- Outer half of a toy robot's left thigh, which swings 11° each way.
- Datum: hip axis at the thigh's middle plane; x outward, y back, z up.
- Hip: 3 mm steel axle; its retaining clip sits at x 11.6.
- Knee: 5.1 mm moulded post at z −43.5, in a fork with cheeks at x ±6.8, of 14 mm radius about the knee.
- Parallel link behind: 3 mm thick, on a 4 mm axle fixed to the pelvis at (y 10.6, z −9). Its 7 mm sleeve reaches x 9.5 and must stay in place until that axle is threaded in. The axle ends at x 11.2, with a 0.6 mm chamfer, and also limits the swing.
- Inner half: meets at x 0; screw tubes at (−10, −5) and (10, 6) for 2.3 mm screws.
- Hip cap: 2.6 mm pegs, 3 mm long, at (−10, 5.5) and (2, −11.5).
- Two 0.9 mm wires pass from knee to hip.
- Loads: 55 N down; when a child kicks the boot, 30 N sideways at the knee, along y, and 200 N along the thigh. 200,000 a year.

Both bearings can be plain bores in the moulding, because the pressures are low. Even if this half carried all 200 N, the 3 mm axle would press on its 11.4 mm of bore with 6 MPa on average. ABS will do, with 1.6 mm walls.

The drum's outer face is at 11.4 mm, 0.2 mm inside the axle's clip. The tongue at the knee is 6.5 mm deep, which leaves 0.3 mm to the fork.

A curved slot, 4.6 mm wide, lets the link's axle pass, and its ends stop the swing at 11°. A 30 N push at the knee puts 30 × 42.7 / 13.9 = 92 N on a slot end. The axle's chamfer leaves only 0.8 mm of its full diameter in this wall, which alone would bear 92 / (4 × 0.8) = 29 MPa. ABS yields at about 40 MPa, and the inner half's slot shares the load.

A raised wall round the path of the link's sleeve keeps its eye under the slot, so the axle finds it blind. The screws' bosses and the holes for the cap's pegs stand inside the drum. An opening behind the knee lets link and wires out.

The model, in FreeCAD:

```python
"""Thigh outer left."""

import math

import FreeCAD as App
import Part
from FreeCAD import Vector

THIGH_L = 43.5
SWING = 11
WALL = 1.6
DRAFT = 1
CEMENT = 0.06
PIN_PLAY = 0.12  # of moulded bores on steel
PILOT_D = 1.8
BOSS_D = 5
PEG_D = 2.6
PEG_L = 3
PIN_D = 3
LINK, LINK_AXLE_D, LINK_SLEEVE_D = (10.6, -9), 4, 7  # the parallel link lies this far behind and below hip and knee
DRUM = [(-17, 17.2, 15), (18, 17.2, 15), (20, -19.6, 9), (-17, -18, 16)]
DRUM_OUT = 11.4
SHANK = [(6, -13, 12, 7.5, 2.6), (12, -16.5, 15.5, 10.4, 2.8), (20, -17, 17, 11.2, 3), (28, -15, 17, 10.8, 3.2), (39, -12.6, 16.5, 6.8, 4)]
TONGUE_R, TONGUE_W = 12, 6.5
THIGH_PLATE = [(-10, -19, 2), (-10, -28.5, 2), (9, -29, 2), (9, -21, 2)]
THIGH_SCREWS, HIP_CAP_PEGS = [(-10, -5), (10, 6)], [(-10, 5.5), (2, -11.5)]
KNUCKLE_R = 14
X = Vector(1, 0, 0)


def tan(degrees):
    return math.tan(math.radians(degrees))


def polar(r, degrees, about=(0, 0)):
    return about[0] + r * math.cos(math.radians(degrees)), about[1] + r * math.sin(math.radians(degrees))


def oblong(u0, u1, v0, v1, r=0):
    return [(u0, v0, r), (u1, v0, r), (u1, v1, r), (u0, v1, r)]


def outline(corners, h, inset=0.0):
    """A closed wire at x = h through corners (y, z) or (y, z, radius), each side moved inward by inset."""
    points = [Vector(h, c[0], c[1]) for c in corners]
    hand = math.copysign(1, sum(a.y * b.z - a.z * b.y for a, b in zip(points, points[1:] + points[:1])))
    bends = []
    for k, corner in enumerate(corners):
        a = (points[k] - points[k - 1]).normalize()
        b = (points[(k + 1) % len(points)] - points[k]).normalize()
        at = points[k] + X.cross(a + b) * (hand * inset / (1 + a.dot(b)))
        r = max(corner[2] - inset * math.copysign(1, hand * a.cross(b).x), 0.15) if corner[2:] and corner[2] else 0
        half = math.acos(max(-1, min(1, a.dot(b)))) / 2
        middle = at + (b - a).normalize() * (r * (1 / math.cos(half) - 1)) if r else None
        bends.append((at - a * (r * math.tan(half)), middle, at + b * (r * math.tan(half))))
    edges = []
    for (start, middle, end), (following, _, _) in zip(bends, bends[1:] + bends[:1]):
        if middle is not None:
            edges.append(Part.Arc(start, middle, end).toShape())
        if (following - end).Length > 1e-6:
            edges.append(Part.LineSegment(end, following).toShape())
    return Part.Wire(edges)


def stroke(at, to, width):
    """The corners of a narrow strip between two points (y, z)."""
    a, b = Vector(0, *at), Vector(0, *to)
    side = X.cross(b - a).normalize() * (width / 2)
    return [(p.y, p.z) for p in (a + side, b + side, b - side, a - side)]


def slab(corners, h0, h1, draft=DRAFT, inset=0.0):
    """An outline raised from h0 to h1, narrowing by the draft."""
    return Part.makeLoft([outline(corners, h0, inset), outline(corners, h1, inset + abs(h1 - h0) * tan(draft))], True, True)


def turned(profile, at=(0, 0)):
    """A profile of corners (radius, height), revolved about the line along x through (y, z)."""
    points = [Vector(h, *polar(r, 31, at)) for r, h in profile]
    return Part.Face(Part.makePolygon(points + points[:1])).revolve(Vector(0, *at), X, 360)


def post(at, h0, h1, d, draft=0.5):
    """A round boss, pin or hole at (y, z): d across at h0, narrowing toward h1 (a negative draft widens it)."""
    return turned([(0, h0), (d / 2, h0), (d / 2 - (h1 - h0) * tan(draft), h1), (0, h1)], at)


def spline(points, start, end):
    """A smooth cubic curve through points at even parameters, with the given tangents at its ends."""
    last = len(points) - 1
    slopes = [start, *((b - a) * 0.5 for a, b in zip(points, points[2:])), end]
    for _ in range(40):
        for k in range(1, last):
            slopes[k] = ((points[k + 1] - points[k - 1]) * 3 - slopes[k - 1] - slopes[k + 1]) * 0.25
    poles = [points[0], points[0] + start * (1 / 3)]
    for k in range(1, last):
        poles.append((points[k] + slopes[k] * (1 / 3)) * 2 - (points[k + 1] - slopes[k + 1] * (1 / 3)))
    poles += [points[-1] - end * (1 / 3), points[-1]]
    curve = Part.BSplineCurve()
    curve.buildFromPolesMultsKnots(poles, [4] + [1] * (last - 1) + [4], [float(k) for k in range(last + 1)], False, 3)
    return curve


def section(s, a0, a1, top, n, mid, slope):
    """Half a section at s: a0 to a1 wide at height mid, reaching to top. n: 2 an ellipse, 3 full, 6 nearly square."""
    a, half, high = (a0 + a1) / 2, (a1 - a0) / 2, top - mid
    lean = min(slope * abs(high), 0.6 * half)
    turns = [k * math.pi / 400 for k in range(401)]
    rise = [math.sin(t) ** (2 / n) if 0 < k < 400 else 0 for k, t in enumerate(turns)]
    fine = [(a + (half - lean * r) * math.copysign(abs(math.cos(t)) ** (2 / n), math.cos(t)), mid + high * r) for t, r in zip(turns, rise)]
    run = [0]
    for p, q in zip(fine, fine[1:]):
        run.append(run[-1] + math.dist(p, q))
    spots = [fine[0]]
    for k in range(1, 12):
        way = run[-1] * k / 12
        i = max(j for j in range(400) if run[j] <= way)
        t = (way - run[i]) / (run[i + 1] - run[i])
        spots.append([u + (v - u) * t for u, v in zip(fine[i], fine[i + 1])])
    spots.append(fine[-1])
    points = [Vector(h, y, -s) for y, h in spots]
    start, end = [Vector(way * high, -lean, 0).normalize() * (run[-1] / 12) for way in (1, -1)]
    return Part.Wire([spline(points, start, end).toShape(), Part.LineSegment(points[-1], points[0]).toShape()])


def even(rows, count):
    """Rows at even steps, on curves that pass through the given ones and never overshoot them."""
    steps = [math.hypot(b[0] - a[0], max(abs(v - u) for u, v in zip(a[1:4], b[1:4]))) for a, b in zip(rows, rows[1:])]
    rates = [[(v - u) / h for u, v in zip(a, b)] for a, b, h in zip(rows, rows[1:], steps)]
    slopes = [rates[0], *([2 * p * q / (p + q) if p * q > 0 else 0 for p, q in zip(a, b)] for a, b in zip(rates, rates[1:])), rates[-1]]
    out = []
    for i in range(count):
        s, k = i * sum(steps) / (count - 1), 0
        while k < len(steps) - 1 and s > steps[k]:
            s, k = s - steps[k], k + 1
        t, h = s / steps[k], steps[k]
        out.append([(1 + 2 * t) * (1 - t) ** 2 * a + t * (1 - t) ** 2 * h * p + t * t * (3 - 2 * t) * b + t * t * (t - 1) * h * q for a, b, p, q in zip(rows[k], rows[k + 1], slopes[k], slopes[k + 1])])
    return out


def body(rows, wall, sink=0.0, count=10):
    """Half a smooth body through rows (s, a0, a1, top, n) that run down, its skin moved inward by wall; sink carries it on past the seam."""
    rows = even(rows, count)
    wires = []
    for k, (s, a0, a1, top, n) in enumerate(rows):
        before, after = rows[max(k - 1, 0)], rows[min(k + 1, count - 1)]
        slopes = [(after[i] - before[i]) / (after[0] - before[0]) for i in (1, 2, 3)]
        cosines = [1 / math.hypot(1, m) for m in slopes]
        shift = wall * (slopes[1] * cosines[1] - slopes[0] * cosines[0] + slopes[2] * cosines[2]) / 3  # the skin moves along s as well
        a0 += wall / cosines[0] + slopes[0] * shift
        a1 += -wall / cosines[1] + slopes[1] * shift
        top += -wall / cosines[2] + slopes[2] * shift
        wires.append(section(s + shift, a0, a1, top, n, -sink, tan(2) / min(cosines[:2])))
    return Part.makeLoft(wires, True, False, False, 8)


def bore(at, h0, tight, h1, d):
    """A hole that two core pins form: d across where they meet, with draft to both ends."""
    return turned([(0, h0), *((d / 2 + abs(h - tight) * tan(0.55), h) for h in (h0, tight, h1)), (0, h1)], at)


def mouth(at, d, lead=0.5):
    """The lead-in of a hole that starts at the seam."""
    return turned([(0, -0.1), (d / 2 + lead + 0.1, -0.1), (d / 2 - 0.1, lead + 0.1), (0, lead + 0.1)], at)


def tie(at, to, width=4.4):
    """A web that joins a boss to the wall beside it."""
    return slab(stroke(at, to, width), 0, 45, -0.55)


def boss(at, seat=0):
    """The boss that a screw cuts into, from its seat to the wall."""
    return post(at, seat, 45, BOSS_D, -0.5)


def pilot(at, seat=0, depth=8, d=PILOT_D):
    """Its hole, with a lead-in."""
    r = d / 2 + 0.03
    return turned([(0, seat - 0.5), (r + 0.32, seat - 0.5), (r, seat + 0.4), (r - depth * tan(0.55), seat + depth), (0, seat + depth)], at)


def drum(wide, wall=0.0):
    """Half the hip drum, with a rounded edge."""
    block = slab(DRUM, -float(wall > 0), wide - wall, 4, wall)
    return block.makeFillet(max(3 - wall, 0.6), [e for e in block.Edges if e.CenterOfMass.x > wide - wall - 0.01])


FORK = TONGUE_W + 0.3
KNEE_POST_D = BOSS_D + 0.1
THIGH_KNEE = (0, -THIGH_L)
TONGUE = [(-TONGUE_R, -30), (-TONGUE_R, -THIGH_L - TONGUE_R, TONGUE_R), (2, -THIGH_L - TONGUE_R, 1.8), (6, -THIGH_L - 1, 3), (15.6, -THIGH_L + 4, 2), (15.6, -30)]
LINK_R, LINK_ANGLE = math.hypot(*LINK), math.degrees(math.atan2(LINK[1], LINK[0]))


def link_slot(wide):
    """The link's axle swings in this slot, and its ends stop the leg."""
    r, half = LINK_R, LINK_AXLE_D / 2 + 0.3
    low, high = [LINK_ANGLE + way * (SWING - math.degrees(0.3 / r)) for way in (-1, 1)]
    arcs = [
        [polar(r + half, a) for a in (low, LINK_ANGLE, high)],
        [polar(r + half, high), polar(half, high + 90, polar(r, high)), polar(r - half, high)],
        [polar(r - half, a) for a in (high, LINK_ANGLE, low)],
        [polar(r - half, low), polar(half, low - 90, polar(r, low)), polar(r + half, low)],
    ]
    edges = [Part.Arc(*(Vector(wide - 2, *p) for p in arc)).toShape() for arc in arcs]
    return Part.Face(Part.Wire(edges)).extrude(X * 4)


def link_cradle():
    """A wall round the path of the link's sleeve, which keeps the eye under the slot until the axle is in."""
    half = LINK_SLEEVE_D / 2 + 0.4
    ends = [polar(LINK_R * tan(SWING) + half, LINK_ANGLE + way * 90, polar(LINK_R - 0.1, LINK_ANGLE)) for way in (1, -1)]
    path = [(y, z, half - 0.05) for y, z in stroke(*ends, 2 * half)]
    return slab(path, 4, 20, -0.55, -1).cut(slab(path, 3, 21, 0.55))


def thigh_notches():
    """The way out for the link and the motor's wires."""
    return slab([(5, -THIGH_L - 4), (15.6, -THIGH_L), (14.3, -THIGH_L + 6), (5, -THIGH_L + 3)], -1, TONGUE_W - WALL - 0.1)


def thigh_skin(wide, wall=0.0):
    shank = body(SHANK, wall, float(wall > 0)).common(slab(oblong(-30, 30, -THIGH_L + 6, 0), -float(wall > 0), 20, DRAFT, wall))
    shank = shank.cut(turned([(0, TONGUE_W - 0.1 - wall), (KNUCKLE_R + 0.4 + wall, TONGUE_W - 0.1 - wall), (KNUCKLE_R + 1 + wall, 14), (0, 14)], THIGH_KNEE))
    tongue = slab(TONGUE, -float(wall > 0), TONGUE_W - wall, DRAFT, wall)
    return drum(wide, wall).fuse(shank).removeSplitter().fuse(tongue).removeSplitter()


def thigh_half():
    wide = DRUM_OUT
    ribs = [boss(at) for at in THIGH_SCREWS]
    ribs += [post((0, 0), 0, 20, 6.4, -0.5), post(THIGH_KNEE, 0, 20, 8.4, -0.5), tie(THIGH_KNEE, (7, -THIGH_L - 2.6), width=6)]
    ribs += [post(at, wide - PEG_L - 0.6, 20, 5, -0.5) for at in HIP_CAP_PEGS] + [link_cradle()]
    knee_x = TONGUE_W - WALL / 2  # the bore suits the knee's post where it sits
    knee_d = KNEE_POST_D - 2 * (FORK + 0.5 - knee_x) * tan(0.55) + PIN_PLAY + 0.02
    plate = body(SHANK, -0.6).common(slab(THIGH_PLATE, 7.2, 14, 3))
    plate = plate.cut(turned([(0, 10.1), (0.9, 10.1), (3.2, 12.4), (0, 12.4)], (-6.6, -22)))
    half = thigh_skin(wide).fuse(plate).removeSplitter()
    half = half.cut(thigh_skin(wide, WALL).cut(ribs))
    half = half.cut(thigh_notches())
    half = half.cut([bore((0, 0), -1, wide - WALL / 2, 20, PIN_D + PIN_PLAY), bore(THIGH_KNEE, -1, knee_x, 20, knee_d), link_slot(wide)])
    half = half.cut([mouth((0, 0), PIN_D), mouth(THIGH_KNEE, knee_d)])
    half = half.cut([pilot(at, 0, 9.5) for at in THIGH_SCREWS] + [post(at, 5, 20, PEG_D + CEMENT, 0) for at in HIP_CAP_PEGS])
    return half.removeSplitter()


result = thigh_half()
Part.show(result)
```
